The lift's right-angle gearhead hangs its pulley down through a 6 mm aluminium base plate and drives a belt below. I need the part between gearhead and base, and it must let the gearhead slide 4 mm each way to set the belt's tension.

Origin is the gearhead's output axis at mid-travel, on the base's top face; +x is the way the belt pulls. The gearhead has a 60 mm square foot, a 36 mm neck going down, and four M5 threads, 9 deep, at (±18, ±18). Its motor lies along +x from x = 30, 59 wide, with its underside 0.5 mm above the foot's level. The base has a 48 x 38 round-ended opening for the neck, long in x, and M5 threads at (-23, ±38) and (57, ±38). M8 nuts, 15 mm over corners, stand on it at (22, ±60). The rubber edge trim of a hatch lies on it too, 1.5 mm high, from x = 75 on and between y = -153 and -25.

The belt pulls with 540 N, 44.5 mm below the base's top, and the drive's torque reaches 16 N m. One per robot, 150 a year.

The gearhead's own threads lie only 3 mm outside the opening's edge, which leaves no room for slots in the base there, so it needs a sliding foot that is wider than itself. A flat plate does that. It is laser-cut from 6 mm 6061-T6 and countersunk.

Four slots over the base's threads have centres 8 mm apart and are 5.5 wide, which gives the 4 mm each way. They stand at y = ±38, outside the motor, so a key reaches their screws from above. The plate is 108 x 94 and sits 16 mm toward the motor to take in all four; its edge at 47 stays about 5 mm from the M8 nuts. Its edge toward the belt is at x = 70, because an edge at 72 would meet the hatch's trim after 3 mm, 1 mm short of the travel asked for. At 70 it clears the trim by 1 mm at full travel, and 6 mm of metal stays beyond the slots.

The gearhead is screwed on from below. Those heads must not stand proud of a face that slides, so the holes are countersunk; in 6 mm about 3 mm of metal is left under each head. A 36.3 hole centres the neck.

The belt's tilt is 540 × 44.5 = 24 N m, which over 80 mm between screws is 150 N each.

The part in build123d (millimetres):

```python
"""Motor plate."""

from functools import cache
from build123d import *

UP = (0, 0, 1)
DOWN = (0, 0, -1)
SIDES = (1, -1)
CLEAR = {3: 3.4, 4: 4.5, 5: 5.5, 6: 6.6, 8: 9.0}  # ISO 273 medium
UPPER_T = 6
GEARHEAD_NECK = 36
GEARHEAD_HOLES = 36
MOTOR_PLATE, MOTOR_PLATE_SCREWS = (108, 94), [(x, y) for x in (-23, 57) for y in (-38, 38)]


def on(point, way=UP, x_dir=None):
    """A place at point whose z runs along way."""
    return Location(Plane(origin=point, z_dir=way, x_dir=x_dir))


def square(dx, dy, z=0, x=0, y=0):
    return [(x + i * dx / 2, y + j * dy / 2, z) for i in SIDES for j in SIDES]


def countersunk(spots, m, way=UP):
    """Seats for ISO 10642 heads."""
    with Locations(*[on(spot, way) for spot in spots]):
        CounterSinkHole(CLEAR[m] / 2, 1.12 * m, 10, 90)


@cache
def make_motor_plate():
    """Its slots let the gearhead slide outward to tension the belt."""
    with BuildPart() as plate:
        with BuildSketch():
            with Locations((16, 0)):  # at full travel its edge clears the hatch's trim by 1
                RectangleRounded(*MOTOR_PLATE, 6)
            Circle(GEARHEAD_NECK / 2 + 0.15, mode=Mode.SUBTRACT)
            with Locations(*MOTOR_PLATE_SCREWS):
                SlotCenterToCenter(8, CLEAR[5], mode=Mode.SUBTRACT)
        extrude(amount=UPPER_T)
        countersunk(square(GEARHEAD_HOLES, GEARHEAD_HOLES), 5, DOWN)
    return plate.part


result = make_motor_plate()
```
